A folded hood covers a press's drive and slides off to the rear for service. This part closes the hood's front end and stays on the press. Sizes are up from the tray and sideways from the middle.

- Hood: 1.9 mm sheet, outside 710 mm wide up to 772, then sloping to 400 wide at 1015. Inside bends 1.9. Its feet turn in 32 mm, flat on the tray.
- Frame: M6 threads at 224 aside (476 and 620 up) and at 314 aside (508 and 588 up), on both sides.
- Passing through: a bearing tube, 171.5 mm, at 627 up; two pins, 43 mm, 262 aside and 548 up.
- The motor is fitted first: 196 mm wide, with a terminal box reaching 197 up. The part goes on over it from the rear.
- A stiffening rim will be welded along its outer edge.
- Load: own weight and vibration.
- 60 a year.

The part only closes a flat opening, so it is a flat sheet: 1.9 mm DC01, laser-cut with all its holes, and powder-coated once the rim is welded on.

Its outline keeps 0.4 mm inside the hood's sheet all round, so the hood slides off freely. The corners have a radius of 2.4 mm to clear the hood's 1.9 mm bends.

The lower edge stands on the tray as far as 322 mm to each side. Beyond that it steps up by 2.3 mm, because the hood's feet slide through there; they pass with 0.4 mm to spare.

The motor's opening is 250 mm wide and 220 high. It clears the motor by 27 mm on each side and the terminal box by 23 mm, so the sheet can be passed over both.

The tube has 7 mm of room all round and each pin 2 mm. Eight 7 mm holes take the M6 screws.

The model, in CadQuery:

```python
"""Hood front."""

import cadquery as cq

SIDES = (-1, 1)  # right, left
STOUT = 1.9
PLATE_13 = 12.7
HALF = 205  # over the side plates
TRAY_Z = 880
SHAFT_Z = 1520
TUBE_D = 171.45
EAR_Z = 1441
EAR_HOLES = [(u, s * v) for u, v in ((19, 72), (109, 40)) for s in SIDES]
ANCHOR_Y = 262
ANCHOR_FOOT = 43
HOOD_HALF, HOOD_TOP_HALF, HOOD_SHOULDER_Z, HOOD_TOP_Z = 355, 200, 1665, 1908
HOOD_Z = TRAY_Z + PLATE_13
HOOD_FLANGE = 32
HOOD_PLAY = 0.4  # the hood slides off its front to the rear, and leaves the drive open to a hoist

HOOD_LINE = [
    (HOOD_HALF, 0),
    (HOOD_HALF, HOOD_SHOULDER_Z - HOOD_Z),
    (HOOD_TOP_HALF, HOOD_TOP_Z - HOOD_Z),
    (-HOOD_TOP_HALF, HOOD_TOP_Z - HOOD_Z),
    (-HOOD_HALF, HOOD_SHOULDER_Z - HOOD_Z),
    (-HOOD_HALF, 0),
]

step, over = HOOD_HALF - HOOD_FLANGE - 1, STOUT + HOOD_PLAY
ears = [(s * (HALF + u), EAR_Z + v - HOOD_Z) for s in SIDES for u, v in EAR_HOLES]

# the motor's opening
opening = cq.Workplane("XY").rect(2 * 125, 2 * 220).extrude(STOUT).edges("|Z").fillet(20)

# the lower edge, between the hood's flanges
foot = cq.Workplane("XY").box(2 * step, 10, STOUT, centered=(True, False, False))

result = (
    cq.Workplane("XY")
    .polyline(HOOD_LINE)
    .close()
    .offset2D(-over)
    .extrude(STOUT)
    .edges("|Z")
    .fillet(STOUT + 0.5)
    .union(foot)
    .cut(opening)
    .faces(">Z")
    .workplane(origin=(0, 0, STOUT))
    .pushPoints([(0, SHAFT_Z - HOOD_Z)])
    .hole(TUBE_D + 14)
    .pushPoints([(s * ANCHOR_Y, EAR_Z - HOOD_Z) for s in SIDES])
    .hole(ANCHOR_FOOT + 4)
    .pushPoints(ears)
    .hole(7)
)
```
